- Job: roof of a quadcopter's electronics bay, and the shelf for its battery and cargo.
- Origin at the aircraft's centre, x forward, y left, in mm.
- It lies on eight posts, 5 across with M3 threads: (-104.5, ±12.5), (±42.7, ±12), (83.5, ±19).
- Camera plates below push tabs 2 thick into it at y = ±10.5: 3.4 long at x = 58.7 and 6 long at x = 84.5.
- The camera pivots at x = 88, 12.65 below this plate. Its lens has a head 14 across, reaches 17 ahead of the pivot and must look 40° up.
- Two battery leads, 4.6 thick, rise through the plate's level near x = -107, y = ±2.6.
- A receiver, 20 × 12, is taped underneath at the origin.
- Battery and cargo, 4.3 kg, press down at up to 2.9 g: 123 N.
- Outdoor use with crashes. Build rate: 5,000 a year.

The worst bending is between the middle posts, 85.4 mm apart. With all 123 N at mid-span the moment is 123 × 85.4/4 = 2,630 N mm. The plate is 33 mm wide and solid there, so at 2 mm thick it sees 2,630 / (33 × 2²/6) = 119 MPa. That is comfortable for 7075-T6, and a thicker plate would only add weight high up. Laser cutting gives the whole outline and all the holes in one pass.

The plate is narrow at the waist and widens round each pair of posts. A notch in the tail lets both battery leads rise between the rear posts. Another in the nose gives the lens room to swing up past 40°. The tab slots have 0.2 mm of play and round reliefs in their corners.

Small windows and a diamond take out weight. The middle stays whole, which gives the receiver's tape a flat face.

The model, in CadQuery:

```python
"""Top plate."""

import math

import cadquery as cq

SIDES = (1, -1)  # left, right
CORNERS = ((1, 1), (1, -1), (-1, -1), (-1, 1))  # front left, front right, rear right, rear left
TOP_T = 2
CHEEK_T = 2
M3_HOLE = 3.2
TAIL_POST, MID_POST, NOSE_POST = (-104.5, 12.5), (42.7, 12), (83.5, 19)
END_POSTS = [(x, s * y) for x, y in (TAIL_POST, NOSE_POST) for s in SIDES]
MID_POSTS = [(a * MID_POST[0], b * MID_POST[1]) for a, b in CORNERS]
TOP_EDGE = [(-99.5, 0, 2), (-103, 5.7, 2), (-113.5, 7.8, 1), (-107.5, 16.7, 1), (-94, 16.7, 2), (-89.5, 13.2, 2), (-53, 17.4, 3), (-49, 20, 2),
            (-39.5, 19, 2), (-35.5, 16.5, 2), (33.5, 16.5, 2), (37, 19, 2), (46, 20, 2), (48.5, 18.4, 2), (72.5, 18.4, 2), (79.8, 25.3, 3),
            (90, 22, 12), (94.2, 13.5, 4), (94, 9.6, 0.5), (85.7, 7.6, 8)]
TOP_WINDOWS = [[(-76, 4.8, 0.8), (-64.5, 6.3, 1), (-62.5, 4.3, 1), (-51, 5.8, 0.8), (-57, 9, 1), (-76, 8.3, 0.8)],
               [(-31.7, 2, 0.8), (-19.5, 2, 0.8), (-31.7, 12, 0.8)],
               [(18, 2, 0.8), (30, 2, 0.8), (30, 8.7, 0.8), (26.5, 8.7, 1)],
               [(67.3, 8.5, 1), (72.8, 2.2, 1), (78.7, 3, 1), (82, 8, 1), (70.5, 10.7, 1)]]
TOP_DIAMOND = [(42.5, 0, 1.2), (51.4, 10.4, 1.2), (60.3, 0, 1.2)]
CAMERA_W = 19  # standard micro camera bay
CHEEK_Y = (CAMERA_W + CHEEK_T) / 2
TOP_TABS = [(58.7, 3.4), (84.5, 6)]
TAB_PLAY, RELIEF_D = 0.2, 1.2


def outline(corners):
    """A face from corners (x, y, radius)."""
    area = sum(a[0] * b[1] - b[0] * a[1] for a, b in zip(corners, corners[1:] + corners[:1]))
    points = [cq.Vector(x, y, 0) for x, y, _ in corners[::1 if area > 0 else -1]]
    face = cq.Face.makeFromWires(cq.Wire.makePolygon(points, close=True))
    for x, y, r in corners:
        if r:
            corner = min(face.Vertices(), key=lambda v: math.hypot(v.X - x, v.Y - y))
            face = face.fillet2D(r, [corner])
    return face


def flipped(corners):
    return [(x, -y, r) for x, y, r in corners]


def whole(half):
    """The left half of an outline, completed by the right."""
    return half + [c for c in flipped(half)[::-1] if c[1]]


def pairs(windows):
    return [outline(side) for window in windows for side in (window, flipped(window))]


def tab_slots(x, length):
    """Slots for the camera plates' tabs, with relieved corners."""
    centres = [(x, s * CHEEK_Y) for s in SIDES]
    slot_l, slot_w = length + TAB_PLAY, CHEEK_T + TAB_PLAY
    return (
        cq.Workplane("XY")
        .pushPoints(centres)
        .rect(slot_l, slot_w)
        .extrude(TOP_T)
        .pushPoints(centres)
        .rect(slot_l - RELIEF_D / 2, slot_w - RELIEF_D / 2, forConstruction=True)
        .vertices()
        .circle(RELIEF_D / 2)
        .extrude(TOP_T)
    )


windows = cq.Workplane("XY").newObject([*pairs(TOP_WINDOWS), outline(whole(TOP_DIAMOND))]).extrude(TOP_T)

plate = cq.Workplane("XY").newObject([outline(whole(TOP_EDGE))]).extrude(TOP_T).cut(windows)
for x, length in TOP_TABS:
    plate = plate.cut(tab_slots(x, length))

result = plate.pushPoints(END_POSTS + MID_POSTS).circle(M3_HOLE / 2).cutBlind(TOP_T)
```
